The straight middle of a rover's leg joins a socket under the hip to a clamp above the wheel. Measured down from the hip axis, the socket has a 30.15 mm bore from 67 to 93 mm and is glued, with a 4 mm pin through it fore and aft at 75 mm. The clamp's 30 mm bore ends on a ledge at 191 mm, and an M4 bolt crosses it from side to side at 184 mm. Pin and bolt together set the direction of the wheel. The axle is 272 mm down, and with the leg swung right out it pushes across the leg with 70 N. The leg works in abrasive sand, and eight are needed a year.

Both bores suit 30 mm stock tube, so the piece is sawn to 124 mm, from the socket's floor to the clamp's ledge, and needs no turning. Bending is greatest where it leaves the socket: 70 N × 179 mm is 12.5 N m, and the 912 mm³ section of a 1.5 mm wall keeps that to 14 MPa. Plain 6063-T6 is ample, at about 45 g. Anodising stands up to the sand.

What matters is the angle between the cross holes, since any error there toes the wheel in or out. Both are drilled in one jig, at right angles and 109 mm apart. The upper one is 4 mm for the pin. The lower is 4.2 mm, a close fit on the bolt, which leaves little room for the wheel to twist. Both lie inside their sockets, so no hole weakens the free length.

The model, in build123d:

```python
"""Leg tube, from its lower end on the clamp's ledge, 191 below the hip axis; z runs up toward the hip, x fore and aft."""

from collections import namedtuple
from math import hypot, radians, tan
from build123d import *

LEG = 272  # hip to axle
CROSS_PIN = (4, 40)
YOKE_PIN_Z = 75
LEG_D = 30
LEG_WALL = 1.5
LEG_TOP = 67
LEG_END = 191
FOOT_BOLT_Z = 88
PITCH = {2: 0.4, 2.5: 0.45, 3: 0.5, 4: 0.7, 5: 0.8, 6: 1, 8: 1.25}
TAP_DRILL = {2: 1.6, 2.5: 2.05, 3: 2.5, 4: 3.3, 5: 4.2}
CLOSE = {3: 3.2, 4: 4.2}  # for screws that carry torque in shear
LEAD_IN = 0.4
Holes = namedtuple("Holes", "face points d depth kind", defaults=["through"])


def face_at(origin, out, x=None):
    """A face that looks along out."""
    return Plane(origin, x_dir=x or ((0, 1, 0) if out[0] else (1, 0, 0)), z_dir=out)


def broken(outline):
    """The corners of an outline, with each (r, z, c) chamfered by c."""
    points = []
    for k, (r, z, *c) in enumerate(outline):
        for other in (outline[k - 1], outline[(k + 1) % len(outline)]) if c else ():
            run = hypot(other[0] - r, other[1] - z)
            points.append((r + (other[0] - r) * c[0] / run, z + (other[1] - z) * c[0] / run))
        points += [] if c else [(r, z)]
    return points


def half_section(outline):
    with BuildSketch(Plane.XZ) as section:
        with BuildLine():
            Polyline(broken(outline), close=True)
        make_face()
    return section.sketch


def drill_point(d):
    return d / 2 / tan(radians(59))


def hole_outline(holes):
    r, depth = holes.d / 2, holes.depth
    if holes.kind == "tap":
        core, end = TAP_DRILL[holes.d], depth + 3 * PITCH[holes.d]
        return [(0, 0), (r, 0), (r, -depth), (core / 2, -depth), (core / 2, -end), (0, -end - drill_point(core))]
    if holes.kind == "ream":
        core = round(holes.d - 0.2, 1)
        return [(0, 0), (r, 0), (r, -depth), (core / 2, -depth), (core / 2, -depth - 1), (0, -depth - 1 - drill_point(core))]
    if holes.kind == "seat":
        return [(0, 0), (r + LEAD_IN, 0), (r, -LEAD_IN), (r, -depth), (0, -depth)]
    if holes.kind == "sunk":
        return [(0, 0), (2 * r, 0), (r, -r), (r, -depth), (0, -depth)]
    return [(0, 0), (r, 0), (r, -depth), (0, -depth - drill_point(holes.d) * (holes.kind == "blind"))]


def drilled(*groups):
    """What the drills, taps and boring heads take out."""
    cuts = []
    for holes in groups:
        with BuildPart() as cut:
            revolve(half_section(hole_outline(holes)), Axis.Z)
        cuts += [holes.face.location * Pos(x, y) * cut.part.solid() for x, y in holes.points]
    return cuts


def round_tube(length):
    with BuildPart() as tube:
        with BuildSketch():
            Circle(LEG_D / 2)
            Circle(LEG_D / 2 - LEG_WALL, mode=Mode.SUBTRACT)
        extrude(amount=length)
    return tube.part


def wall_holes(z, d, x, y):
    """Through both walls of a tube, along (x, y)."""
    return [Holes(face_at((side * x * LEG_D / 2, side * y * LEG_D / 2, z), (side * x, side * y, 0)), [(0, 0)], d, 2 * LEG_WALL) for side in (-1, 1)]


LEG_TUBE_HOLES = wall_holes(LEG_END - YOKE_PIN_Z, CROSS_PIN[0], 1, 0) + wall_holes(LEG_END - LEG + FOOT_BOLT_Z, CLOSE[4], 0, 1)

with BuildPart() as tube:
    add(round_tube(LEG_END - LEG_TOP))
    add(drilled(*LEG_TUBE_HOLES), mode=Mode.SUBTRACT)

result = tube.part
```
